- Fits under a siphon's foot so that it draws from above the lees.
- Datum: the vessel's floor, z = 0, on which this piece rests.
- Foot: ring 24 mm across with its underside at z = 19. Below it is a neck of 15.6 mm, ending in a 7 mm inlet at z = 6.5.
- Three ribs on the neck, 120 degrees apart. Their ends lie on a cone from radius 6.5 at z = 3.1 to 9.0 at z = 4.6. Their outer edges run from radius 9.59 at z = 6.2 to 9.67 at z = 13.7, then drop back to 9.33 from z = 14.9 up.
- Liquid may enter only between z = 14 and z = 20, through a passage of at least 1.5 mm.
- Comes off by hand for rinsing, and stays on in use.
- Pumping can press it to the floor with 30 N.
- Must pass a 26 mm neck. Yearly need: 50,000.

To take liquid only from above, the piece is a closed cup with its rim at 16.5 mm. That leaves a 2.5 mm gap under the foot's ring. At 21.5 mm across it clears the neck easily.

PP suits a part that snaps on and off again and again, and it is springy enough to strip from a mould. An inward bead, 0.35 mm high, sits at z = 14.9 and catches the ribs by 0.3 mm. Its underside is a 16 degree ramp, so a pull spreads the 1 mm wall and frees the cup. The estimate is 15 to 35 N, to be tested. The bead leaves about 1.6 mm to the neck.

A conical ledge inside meets the rib ends, sets the cup's height and takes the push from the foot. The bottom is domed.

It is injection moulded with a straight pull, parted and gated at the rim. Stripping stretches the bead by 0.35 / 9.4 = 3.7 %.

The model, in FreeCAD:

```python
"""Sediment cap. Domed cup; the foot's ribs stand on its ledge, and its bead snaps over their barbs."""

from math import radians, sqrt, tan

import FreeCAD as App
import Part
from FreeCAD import Vector

DRAFT_ANGLE = 0.6  # on bores and walls, a side
DRAFT = tan(radians(DRAFT_ANGLE))
INSIDE_R = 0.8  # in moulded corners
CAP_D = 21.5
CAP_H = 16.5
CAP_DOME = 4
CAP_KNEE_R = 1
CAP_WALL, CAP_FLOOR = 1, 1.5
LEDGE_R, LEDGE_Z, LEDGE_TOP = 6.5, 3.1, 5  # the cone that the foot's ribs stand on
CAP_BEAD, CAP_BEAD_Z, CAP_RAMP, CAP_LAND = 0.35, 14.9, 1.2, 0.4  # snaps over the ribs, and lets go on a 16 degree ramp


def cap_bore(z):
    """Inside radius of the sediment cap at height z."""
    return CAP_D / 2 - CAP_WALL - DRAFT * (CAP_H - z)


def dome_radius(r, rise):
    """Radius of a dome that is level on the axis and has risen by rise at radius r."""
    return (r**2 + rise**2) / (2 * rise)


def dome_arc(r, z, floor):
    """Arc of a dome from the axis at height floor out to radius r at height z."""
    radius = dome_radius(r, z - floor)
    middle = Vector(r / 2, 0, floor + radius - sqrt(radius**2 - (r / 2) ** 2))
    return Part.Arc(Vector(0, 0, floor), middle, Vector(r, 0, z)).toShape()


def fillet_circle(shape, z, radius):
    """Fillet the circular edge centred on the axis at height z."""
    edges = [
        e
        for e in shape.Edges
        if not e.Degenerated
        and isinstance(e.Curve, Part.Circle)
        and e.Curve.Center.distanceToPoint(Vector(0, 0, z)) < 1e-5
    ]
    return shape.makeFillet(radius, edges)


knee = (CAP_D / 2 - DRAFT * (CAP_H - CAP_DOME), CAP_DOME)
crest, bead_foot = cap_bore(CAP_BEAD_Z) - CAP_BEAD, CAP_BEAD_Z - CAP_RAMP
wall = [
    knee,
    (CAP_D / 2, CAP_H),
    (cap_bore(CAP_H), CAP_H),
    (crest, CAP_BEAD_Z + CAP_LAND),
    (crest, CAP_BEAD_Z),
    (cap_bore(bead_foot), bead_foot),
    (cap_bore(LEDGE_TOP), LEDGE_TOP),
    (LEDGE_R, LEDGE_Z),
]
profile = Part.Wire(
    [
        dome_arc(*knee, 0),
        *Part.makePolygon([Vector(x, 0, z) for x, z in wall]).Edges,
        dome_arc(LEDGE_R, LEDGE_Z, CAP_FLOOR),
        Part.LineSegment(Vector(0, 0, CAP_FLOOR), Vector(0, 0, 0)).toShape(),
    ]
)
cap = Part.Face(profile).revolve(Vector(0, 0, 0), Vector(0, 0, 1), 360)
cap = fillet_circle(cap, CAP_DOME, CAP_KNEE_R)
cap = fillet_circle(cap, LEDGE_TOP, INSIDE_R)

result = cap
Part.show(result)
```
